Inside a robot's elbow, a 50 mm way for hoses leads into a turning tube. Six leads must join that way from the side. This part connects them. Distances run along the way from the housing's two screw seats, forward positive.

- Screw seats: M5 threads 9 mm deep, 40 mm to one side of the axis and 26 mm above and below it. The rough cast wall round them starts at −1.
- Housing bore: 66 mm, free up to a seal at +6.
- Turning tube: 55 mm outside, 50 mm bore, its end at +2. It must not be touched.
- Fixed duct from behind: 56 mm outside, 50 mm bore, ending at −30, to be held here.
- A flat clamp lies against this part at −42 and shares its two screws. Its six leads, 5 to 6 mm thick, pass 35 to 45 mm from the axis on the screws' side, within 16 mm above and below.
- Light loads only; dry; 400 a year.

The shape is a round socket with a box grown into its side. Moulding it would take side cores, which 400 a year hardly repay, so I print it in PA12.

The duct goes 12 mm deep into a 56.3 mm socket and is glued against a shoulder. Ahead of it the 50 mm bore widens to 57 mm, which leaves 1 mm round the turning tube's end. Outside, a 65.5 mm spigot enters the housing bore and stops at +5, 1 mm short of the seal.

The side chamber is 40 mm high and 34 mm long inside, open to the clamp at the back and to the bore at the side, so the leads bend in gently. Its end and outer walls are 3 mm. Two 12 mm bosses carry the screws and stand 2 mm proud of the chamber, so the part seats on the machined faces and clears the rough wall.

The model, in FreeCAD:

```python
"""Duct foot. Z runs forward along the way's axis, with the housing's screw seats at z = 313; X points to the screws' side."""

import FreeCAD as App
import Part
from FreeCAD import Vector

LEAD, EDGE = 1, 0.5  # lead-in chamfers of large and of small seats
CLEAR = {3: 3.4, 4: 4.5, 5: 5.5, 6: 6.6, 8: 9, 10: 11, 12: 13.5, 16: 17.5}
Z = Vector(0, 0, 1)


GUARD_SEAL = (55, 72, 8)
J4_SEAL_BORE = [(GUARD_SEAL[1], GUARD_SEAL[2], EDGE), (66, 24, 0)]
PASSAGE_D = 50
DUCT_D, DUCT_X, DUCT_PLAY, DUCT_SPIGOT, DUCT_FOOT = 56, (112, 283), 0.3, J4_SEAL_BORE[1][0] - 0.5, 313  # the tube is glued into its foot
CHAMBER, CHAMBER_ROOM, CHAMBER_MOUTH, CHAMBER_X, CHAMBER_WALL = (10, 53, -32, 32, 6), (0, 50, -20, 20, 3), (31, 50, -20, 20, 3), (271, 311), 3
DUCT_SOCKET = [(DUCT_D + DUCT_PLAY, CHAMBER_X[0]), (DUCT_SPIGOT, CHAMBER_X[0]), (DUCT_SPIGOT, 318 - LEAD), (DUCT_SPIGOT - 2 * LEAD, 318),
               (GUARD_SEAL[0] + 2, 318), (GUARD_SEAL[0] + 2, 305), (PASSAGE_D, 298),
               (PASSAGE_D, DUCT_X[1]), (DUCT_D + DUCT_PLAY, DUCT_X[1])]
DUCT_SCREWS = [(40, 26), (40, -26)]
DUCT_BOSS = 12


def prism(oblong, z0, z1):
    """A block over a rectangle with round corners (u0, u1, v0, v1, radius)."""
    u0, u1, v0, v1, r = oblong
    box = Part.makeBox(u1 - u0, v1 - v0, z1 - z0, Vector(u0, v0, z0))
    return box.makeFillet(r, [e for e in box.Edges if e.BoundBox.ZLength > 1])


def rod(d, z0, z1, x=0, y=0):
    return Part.makeCylinder(d / 2, z1 - z0, Vector(x, y, z0))


def revolved(profile):
    """The body that a profile of (diameter, z) gives about Z."""
    points = [Vector(d / 2, 0, z) for d, z in profile]
    half = Part.Face(Part.makePolygon(points + points[:1]))
    return half.revolve(Vector(0, 0, 0), Z, 360)


back, front = CHAMBER_X
part = prism(CHAMBER, back, front)
part = part.multiFuse([rod(DUCT_BOSS, front, DUCT_FOOT, x, y) for x, y in DUCT_SCREWS])
part = part.cut(rod(DUCT_SPIGOT - 2, back, front))
part = part.fuse(revolved(DUCT_SOCKET)).removeSplitter()
part = part.cut(prism(CHAMBER_ROOM, back + CHAMBER_WALL, front - CHAMBER_WALL))
part = part.cut(prism(CHAMBER_MOUTH, back, back + CHAMBER_WALL))
for x, y in DUCT_SCREWS:
    part = part.cut(rod(CLEAR[5], back, DUCT_FOOT, x, y))

result = part.removeSplitter()
Part.show(result)
```
